A toy aircraft's infrared receiver sits under its back, and this cover closes the back while letting 940 nm light in from all round. It drops into a flat-floored recess; take that floor as z = 0 and the aircraft's middle as y = 0. The recess is 16.8 mm wide at its front edge, which is hollowed to a 28.9 mm radius about y = 28.1, then 17.4 mm wide at y = −3 and 14.8 mm at y = −38.5, where the body ends and leaves it open to the rear. Two sockets in the floor, 3.2 mm across and 1.5 mm deep, lie at (0, −6) and (4.2, −31.5), with 1.2 mm screws coming up through them. A black window strip, 1.9 mm wide, runs flush along the top from y = −26.5 and down the cover's tail face at y = −41.7; its 4 mm flange is cemented under the roof, at z = 4.15. The yearly need is 100,000.

The cover has to pass 940 nm, so I use clear SAN and colour it with a dye; a pigment would scatter the light. Injection moulding gives the clear surface and the bosses in one shot.

The wall is 0.95 mm. The roof is flat inside at z = 4.15, so the window's flange beds on it evenly. The slot is 2 mm wide and stays open at the rear rim, which lets the window's leg slide in from below.

Two 3 mm bosses reach 1.5 mm below the rim into the sockets and locate the cover. SAN is brittle, so the pilots are 1.0 mm for the 1.2 mm screws, with 1 mm of wall round them. The screws come from inside, so no heads break the outer surface.

The part in FreeCAD (millimetres):

```python
"""Cover. Heights are the aircraft's own: the recess floor, z = 0 in the brief, is at z = COVER_SEAT (26.5) here."""

import math
import FreeCAD as App
import Part
from FreeCAD import Vector

LID = 0.95  # wall of the cover
DRAFT = 1
PILOT = 0.9
COVER_SEAT, COVER_TOP, COVER_END = 26.5, 31.6, -41.7
COVER_ROWS = [(0.4, 8.3, 27.7, 7.6, 28.9), (-3, 8.6, 28.0, 7.1, 29.6), (-14, 8.2, 28.4, 5.2, COVER_TOP), (-38.5, 7.3, 28.2, 4.8, COVER_TOP), (COVER_END, 5.1, 28.2, 4.0, COVER_TOP)]
COVER_BROW, BROW_R = -0.9, 29  # the hollow front edge
COVER_SCREWS, COVER_PILOTS = [(0, -6), (4.2, -31.5)], (29.3, 30.4)  # driven from inside the aircraft's body before it is closed; the z where each pilot ends
COVER_BOSS, COVER_FOOT = 3, COVER_SEAT - 1.5
SLOT_W, SLOT_START = 2, -26.5
LEAN = math.tan(math.radians(DRAFT))


def both_sides(half):
    """An outline from its right half."""
    return [*half, *((-x, y) for x, y in reversed(half) if x)]


def inset(sections, wall):
    """The sections of the room that lies one wall inside those given, each (x, [(y, z), ...])."""
    out = []
    for k, (x, points) in enumerate(sections):
        neighbours = [section for section in sections[max(k - 1, 0):k + 2] if section[0] != x]
        ring = [Vector(y, z, 0) for y, z in points]
        turn = math.copysign(1, sum(a.cross(b).z for a, b in zip(ring, ring[1:] + ring[:1])))
        inward = [Vector(a.y - b.y, b.x - a.x, 0).normalize() * turn for a, b in zip(ring, ring[1:] + ring[:1])]
        moved = []
        for i, point in enumerate(ring):
            mitre = (inward[i - 1] + inward[i]) * (1 / (1 + inward[i - 1].dot(inward[i])))
            across = Vector(mitre).normalize()
            slope = max(abs((Vector(other[i][0], other[i][1], 0) - point).dot(across) / (at - x)) for at, other in neighbours)
            corner = point + mitre * (wall * math.hypot(1, slope))
            moved.append((corner.x, corner.y))
        out.append((x, moved))
    return out


def polygon(points):
    return Part.makePolygon([*points, points[0]])


def lofted(sections, roof):
    """A solid along y through the sections, each (y, [(x, z), ...]), with one flat face at z = roof."""
    loft = Part.makeLoft([polygon([Vector(x, y, z) for x, z in points]) for y, points in sections], True, True)
    flat = [(y, [x for x, z in points if z == roof]) for y, points in sections]
    flat = [(y, xs) for y, xs in flat if xs]
    top = [Vector(max(xs), y, roof) for y, xs in flat] + [Vector(min(xs), y, roof) for y, xs in reversed(flat)]
    faces = [f for f in loft.Faces if f.CenterOfMass.z < roof - 0.001]
    skin = Part.Compound(faces + [Part.Face(polygon(top))])
    skin.sewShape()
    return Part.Solid(skin.Shells[0])


def post(at, d, start, stop, lean=LEAN):
    """A round boss or core pin, d across at z = start, that grows by its draft toward z = stop."""
    base = Vector(at[0], at[1], start)
    high = stop - start
    return Part.makeCone(d / 2, d / 2 + lean * high, high, base) if lean else Part.makeCylinder(d / 2, high, base)


def rib(at, length, width, start, stop, lean=LEAN / 2):
    """A rib or pocket, length by width at z = start, that grows by its draft toward z = stop."""
    grow = lean * abs(stop - start)
    ends = [polygon([Vector(at[0] + i * (length / 2 + g), at[1] + j * (width / 2 + g), z) for i, j in ((1, 1), (-1, 1), (-1, -1), (1, -1))]) for z, g in ((start, 0), (stop, grow))]
    return Part.makeLoft(ends, True, True)


def slab(start, stop, size=150):
    return Part.makeBox(size, size, abs(stop - start), Vector(-size / 2, -size / 2, min(start, stop)))


def side_view(points, wall):
    """A side outline (y, z), drawn right across the fuselage, one wall smaller all round."""
    outline = inset([(-30, points), (30, points)], wall)[0][1]
    return Part.Face(polygon([Vector(-30, y, z) for y, z in outline])).extrude(Vector(60, 0, 0))


def cover_body(wall=0):
    sections = [(y, both_sides([(wide + 0.05, COVER_SEAT - 2), (wide - 0.04, lean_z), (top, top_z)])) for y, wide, lean_z, top, top_z in COVER_ROWS]
    roof = COVER_TOP - wall  # flat, for the window's flange
    sections = [(y, [(x, roof if z > roof - 0.5 else z) for x, z in points]) for y, points in inset(sections, wall)]
    body = lofted(sections, roof)
    body = body.common(side_view([(3, COVER_SEAT - 4), (3, COVER_TOP + 3), (COVER_END + 0.3, COVER_TOP + 3), (COVER_END + 0.01, COVER_SEAT - 4)], wall))
    body = body.cut(post((0, COVER_BROW + BROW_R), 2 * (BROW_R + wall), COVER_SEAT - 3, COVER_TOP + 1, 0))
    return body.cut(slab(COVER_SEAT, COVER_SEAT - 5))


def cover_room(depth=3):
    """All that lies under the cover, to a depth below its rim."""
    room = cover_body(LID).fuse(slab(COVER_SEAT, COVER_SEAT - depth))
    for at in COVER_SCREWS:
        room = room.cut(post(at, COVER_BOSS, COVER_FOOT, COVER_TOP))
    for at, end in zip(COVER_SCREWS, COVER_PILOTS):
        room = room.fuse(post(at, PILOT + 0.1, COVER_FOOT - 0.1, end, -0.6 * LEAN))
    return room


def cover_slot():
    """It runs along the top and down the tail wall."""
    r, z = SLOT_W / 2, COVER_TOP - LID
    a, b = Vector(r, COVER_END - SLOT_W, z), Vector(r, SLOT_START - r, z)
    c, d = Vector(-r, SLOT_START - r, z), Vector(-r, COVER_END - SLOT_W, z)
    outline = Part.Wire([
        Part.LineSegment(a, b).toShape(),
        Part.Arc(b, Vector(0, SLOT_START, z), c).toShape(),
        Part.LineSegment(c, d).toShape(),
        Part.LineSegment(d, a).toShape(),
    ])
    slot = Part.Face(outline).extrude(Vector(0, 0, LID + 1))
    return slot.fuse(rib((0, COVER_END), SLOT_W - 0.08, 2 * LID + 0.8, COVER_SEAT, COVER_TOP - LID))


cover = cover_body().fuse(slab(COVER_SEAT, COVER_FOOT - 0.5, 140))
cover = cover.cut(cover_room())
cover = cover.cut(cover_slot())

result = cover.removeSplitter()
Part.show(result)
```
